The output cord of a battery module leaves through the case's rear panel. Someone will trip over it, so it must stand a pull of 100 N straight backwards. I'd like a part behind the panel that holds the cord's gland and passes this pull on to the panel without relying on screws.

Everything is centred on the cord's axis. The panel has a 25 mm hole. The gland is a standard M20 type with a round body of 24 mm, which goes through that hole from outside; its thread is 8 mm long, and its lock nut is 24 mm across flats and 5 mm thick. Four countersunk M3 screws come through the panel from outside, 16.5 mm to either side and 14 mm above and below the axis.

Behind the panel there is room for 27 mm to each side and 26 mm upwards. It is dry there, up to 55 °C, and nobody sees the part. The run is 2,000 a year.

A flat plate larger than the panel's hole solves the pull by its position. The cord draws gland and nut backwards, and the nut presses the plate against the panel. The four screws only keep it in place.

The plate measures 44 x 38 mm, so it overlaps the 25 mm hole by 9.5 mm at the sides and 6.5 mm above and below. The nut bears at a radius of 12 mm and the panel supports from 12.5 mm, so the sheet hardly bends. In shear it sees 100/(3.14 x 24 x 1.2) = 1.1 MPa, and 1.2 mm is ample. With the 5 mm nut that takes 6.2 of the gland's 8 mm of thread.

The gland sits in a 20.3 mm hole. The M3 threads are cut in extruded collars, which give 2.4 mm of thread and stand away from the panel, so the plate lies flat and no loose nuts are needed.

It is punched from galvanised sheet: out of sight and dry, it needs no paint, and so no masked threads.

The model, in FreeCAD:

```python
"""Gland plate."""

import FreeCAD as App
import Part
from FreeCAD import Vector

T = 1.2
COLLAR = 1.2  # height of tapped collars
GLAND_SCREWS = [(x, y) for x in (-16.5, 16.5) for y in (-14, 14)]


def pierce(sheet, places, d, depth=T):
    return sheet.cut([Part.makeCylinder(d / 2, depth, Vector(x, y, -depth)) for x, y in places])


def collar(sheet, places, thread=3):
    """Extruded and tapped holes in the sheet."""
    depth = T + COLLAR
    collars = [Part.makeCylinder((thread + T) / 2, depth, Vector(x, y, -depth)) for x, y in places]
    return pierce(sheet.fuse(collars).removeSplitter(), places, thread, depth)


plate = Part.makeBox(44, 38, T, Vector(-22, -19, -T))
plate = pierce(plate, [(0, 0)], 20.3)  # gland hole M20
plate = collar(plate, GLAND_SCREWS)

result = plate
Part.show(result)
```
